- A fixed guard round the root of a robot's forearm. It keeps a folded loop of hoses and cables close to the elbow's barrel while the forearm rolls 200° each way.
- Datum: the roll axis, and the rear edge of a round cast seat on the elbow. Angles count from the side, with 90° on top.
- Seat: radius 151.5 mm, from 0 to 21 mm, with M6 threads at 11 mm, at 20°, 110°, 200° and 250°.
- Barrel inside: radius 112 mm. The bundle is about 35 mm across.
- The bundle enters on top, past a clamp that reaches from 34 to 102 mm.
- Grease ports at 200 mm, at 105° and 195°, and a gauge hole at 230 mm, at 236°, must stay within reach.
- A guard on the forearm turns from 296 mm onward.
- Spatter, rubbing hoses, the odd knock. 800 a year.

The bundle needs 35 mm over a barrel of 112 mm radius. An inside radius of 152 mm gives it 40 mm, enough to roll along but too little for the fold to tip over, and it matches the cast seat.

I roll the drum from 8 mm aluminium sheet, 289 mm long, which ends short of the turning guard. It is held only at its rear end, so the thickness keeps the free end round. In 5052 it weighs about 5.6 kg; steel would weigh three times that, out on the elbow.

A rolled ring is never exact. I leave a 2° slit on the underside, some 5 mm wide, so four M6 screws can draw the ring down onto its seat. As the ring closes by 0.5 mm in radius, the outermost holes, 230° apart, shift 2.0 mm against their threads, and round 6.6 mm holes would allow only 0.6 mm. So only the hole at 110° is round; those at 20°, 200° and 250° are slots, 6.6 mm wide and 10 mm long round the ring. They give a screw 2 mm each way, and the farthest, 140° from the round hole, needs 1.2 mm. Washers 12 mm across go under the heads.

The opening on top, 128 mm long and 64° wide, lets in clamp and bundle. Three 16 mm holes reach the grease ports and the gauge hole. All cut-outs are made by laser in the flat sheet; all edges, those of the cut-outs and the slit too, are rounded by 1 mm before powder coating, as the hoses rub on them; the model still has these edges sharp.

The model, in build123d:

```python
"""Hose drum. x runs along the roll axis, and the rear edge of the cast seat lies at x = 220; angles count from +y, and z points up."""

import math
from collections import namedtuple
from types import SimpleNamespace as Sizes
from build123d import *

WAYS = {"x": Vector(1, 0, 0), "y": Vector(0, 1, 0), "z": Vector(0, 0, 1)}
Thread = namedtuple("Thread", "pitch core clear head key sink")
METRIC = {
    3: Thread(0.5, 2.5, 3.4, 5.5, 2.5, 6.5), 4: Thread(0.7, 3.3, 4.5, 7, 3, 8), 5: Thread(0.8, 4.2, 5.5, 8.5, 4, 10),
    6: Thread(1, 5, 6.6, 10, 5, 11), 8: Thread(1.25, 6.8, 9, 13, 6, 14.5), 10: Thread(1.5, 8.5, 11, 16, 8, 17.5),
    12: Thread(1.75, 10.2, 13.5, 18, 10, 20), 16: Thread(2, 14, 17.5, 24, 14, 28), 20: Thread(2.5, 17.5, 22, 30, 17, 40),
    25: Thread(1.5, 23.5, 25.5, 33, 30, 36),  # for cable glands and connectors
}
Bolts = namedtuple("Bolts", "size length grip sink seats fine", defaults=[0])  # seats: where each thread starts, z toward the head; fine: its pitch, if not coarse
Bores = namedtuple("Bores", "d depth seats")


def way(name):
    return WAYS[name[-1]] * (-1 if name[0] == "-" else 1)


def point(axis, level, at=(0, 0)):
    a, b = at[:2]
    return Vector({"x": (level, a, b), "y": (a, level, b), "z": (a, b, level)}[axis[-1]])


def seat(out, level, at=(0, 0), turn=0):
    """A place on a face that looks along out, with its z out of that face."""
    return Plane(point(out, level, at), x_dir=WAYS["y" if out[-1] == "x" else "x"], z_dir=way(out)).location * Rot(0, 0, turn)


def polar(radius, angle, centre=(0, 0)):
    return centre[0] + radius * math.cos(math.radians(angle)), centre[1] + radius * math.sin(math.radians(angle))


def box(a0, a1, b0, b1, radius=0):
    return [(a0, b0, radius), (a1, b0, radius), (a1, b1, radius), (a0, b1, radius)]


def on_rim(axis, radius, angle, level, centre=(0, 0)):
    """A place on a round face, with its z out of that face."""
    return Plane(point(axis, level, polar(radius, angle, centre)), x_dir=WAYS[axis], z_dir=point(axis, 0, polar(1, angle))).location


def moved(pattern, *places):
    return pattern._replace(seats=[place * at for place in places for at in pattern.seats])


SHOULDER = (300, 670)
ARM_LENGTH = 1075
ELBOW_OFFSET = 225
ROLL_AXIS = (0, ELBOW_OFFSET)
RIM = 205
BASE_RIBS = (60, 108, 252, 300)
RIB_FLAT = Sizes(radius=284, height=26)
RIB_PLACES = [on_rim("z", RIB_FLAT.radius, angle, RIM - RIB_FLAT.height / 2) for angle in BASE_RIBS]
ROOT_R = 192
ARM_TOP = (0, ARM_LENGTH)
DRUM = Sizes(radius=160, t=8, start=222, end=511, first=301, sweep=358, notch=(244, 372, 38, 102))  # slit underneath, so that it closes on its cast seat
BARREL_R = 112
DRUM_SCREWS = Bolts(6, 20, DRUM.t + 0.5, 0, [Pos(0, *ROLL_AXIS) * Rot(a, 0, 0) * seat("+y", DRUM.radius - DRUM.t - 0.5, (231, 0)) for a in (20, 110, 200, 250)])
DRUM_SLOT = 10  # length round the ring of all screw holes but the one at 110 degrees, as they shift when the ring closes; washers 12 across cover them
J4_PORTS = [on_rim("x", BARREL_R, angle, 420, ROLL_AXIS) for angle in (105, 195)]  # plugged flush, as the hoses slide over them
HEAD_R = 77
BEND_RADII = (114, 82)
ZERO_ANGLES = {"J1": BASE_RIBS[0], "J2": -15, "J3": 123.75, "J4": 236.25, "J5": 210, "J6": 105}
ZERO_PLACES = {
    "base": RIB_PLACES[:1],
    "turret": [on_rim("z", 285, ZERO_ANGLES["J1"], 228), on_rim("y", 176.8, ZERO_ANGLES["J2"], 40, SHOULDER)],
    "lower arm": [on_rim("y", ROOT_R - 1.5, ZERO_ANGLES["J2"], 110), on_rim("y", 150.5, ZERO_ANGLES["J3"], 275, ARM_TOP)],
    "elbow": [on_rim("y", 153.4, ZERO_ANGLES["J3"], 150), on_rim("x", BARREL_R, ZERO_ANGLES["J4"], 450, ROLL_AXIS)],
    "forearm": [on_rim("x", 92, ZERO_ANGLES["J4"], 522)],
    "wrist body": [on_rim("y", HEAD_R, ZERO_ANGLES["J5"], 50)],
    "bend housing": [on_rim("y", BEND_RADII[0] - 0.4, ZERO_ANGLES["J5"], 112)],
    "twist housing": [on_rim("x", 82, ZERO_ANGLES["J6"], 166)],
    "tool flange": [on_rim("z", 80, ZERO_ANGLES["J6"] + 90, -9)],
}
CUT = Mode.SUBTRACT


def wire_through(corners, radii):
    """A closed wire of lines, with each corner rounded by its radius."""
    ends, edges = [], []
    for k, (corner, radius) in enumerate(zip(corners, radii)):
        back, on = (corners[k - 1] - corner).normalized(), (corners[(k + 1) % len(corners)] - corner).normalized()
        half = math.radians(back.get_angle(on)) / 2
        reach = radius / math.tan(half)
        ends.append((corner + back * reach, corner + on * reach))
        crown = corner + (back + on).normalized() * (radius / math.sin(half) - radius) if radius else None
        edges.append([Edge.make_three_point_arc(ends[-1][0], crown, ends[-1][1])] if radius else [])
    return Wire([edge for k, arc in enumerate(edges) for edge in (Edge.make_line(ends[k - 1][1], ends[k][0]), *arc)])


def radii_of(outline):
    return [corner[2] if len(corner) > 2 else 0 for corner in outline]


def sketch(axis, level, outline):
    return Face(wire_through([point(axis, level, corner) for corner in outline], radii_of(outline)))


def sink(profile_of, patterns):
    """Cuts a round hole at each seat of each pattern."""
    tools = []
    for pattern in patterns:
        profile = profile_of(pattern)
        tool = Solid.revolve(sketch("y", 0, [(0, profile[0][1]), *profile] + ([(0, profile[-1][1])] if profile[-1][0] else [])), 360, Axis.Z)
        tools += [tool.moved(at) for at in pattern.seats]
    if tools:
        add(tools, mode=CUT)


def drill_point(d, depth):
    return [(d / 2, -depth), (0, -depth - 0.3 * d)]


def cleared(*patterns):
    """Clearance holes, with a counterbore where the heads are sunk."""
    def profile(p):
        thread = METRIC[p.size]
        head = [(thread.sink / 2, p.grip + p.sink + 1), (thread.sink / 2, p.grip)] if p.sink else []
        return [*head, (thread.clear / 2, p.grip + (0 if head else 1)), (thread.clear / 2, -1)]

    sink(profile, patterns)


def drilled(*patterns):
    sink(lambda p: [(p.d / 2, 1), *drill_point(p.d, p.depth)], patterns)


def slotted(length, pattern):
    """Clearance slots of that length, which run along y of each seat."""
    width = METRIC[pattern.size].clear
    slot = sketch("z", 0, box(-width / 2, width / 2, -length / 2, length / 2, width / 2 - 0.01))
    for at in pattern.seats:
        extrude(slot.moved(at), pattern.grip + 1, both=True, mode=CUT)


def rolled(radius, t, start, end, first, sweep):
    """A sheet rolled about x to that outside radius."""
    revolve(sketch("z", 0, box(start, end, radius - t, radius)).rotate(Axis.X, first), Axis.X, sweep)


J4_WAYS = Bores(5, 28, J4_PORTS)
DRUM_ACCESS = Bores(16, DRUM.t + 2, [Pos(0, 0, -ELBOW_OFFSET) * at * Pos(0, 0, DRUM.radius - BARREL_R) for at in (*J4_WAYS.seats, ZERO_PLACES["elbow"][1])])

with BuildPart() as drum:
    rolled(DRUM.radius, DRUM.t, DRUM.start, DRUM.end, DRUM.first, DRUM.sweep)
    start, end, first, last = DRUM.notch
    revolve(sketch("z", 0, box(start, end, DRUM.radius - 10, DRUM.radius + 10)).rotate(Axis.X, first), Axis.X, last - first, mode=CUT)
    screws = moved(DRUM_SCREWS, Pos(0, 0, -ELBOW_OFFSET))
    cleared(screws._replace(seats=screws.seats[1:2]))
    slotted(DRUM_SLOT, screws._replace(seats=screws.seats[:1] + screws.seats[2:]))
    drilled(DRUM_ACCESS)

result = drum.part
```
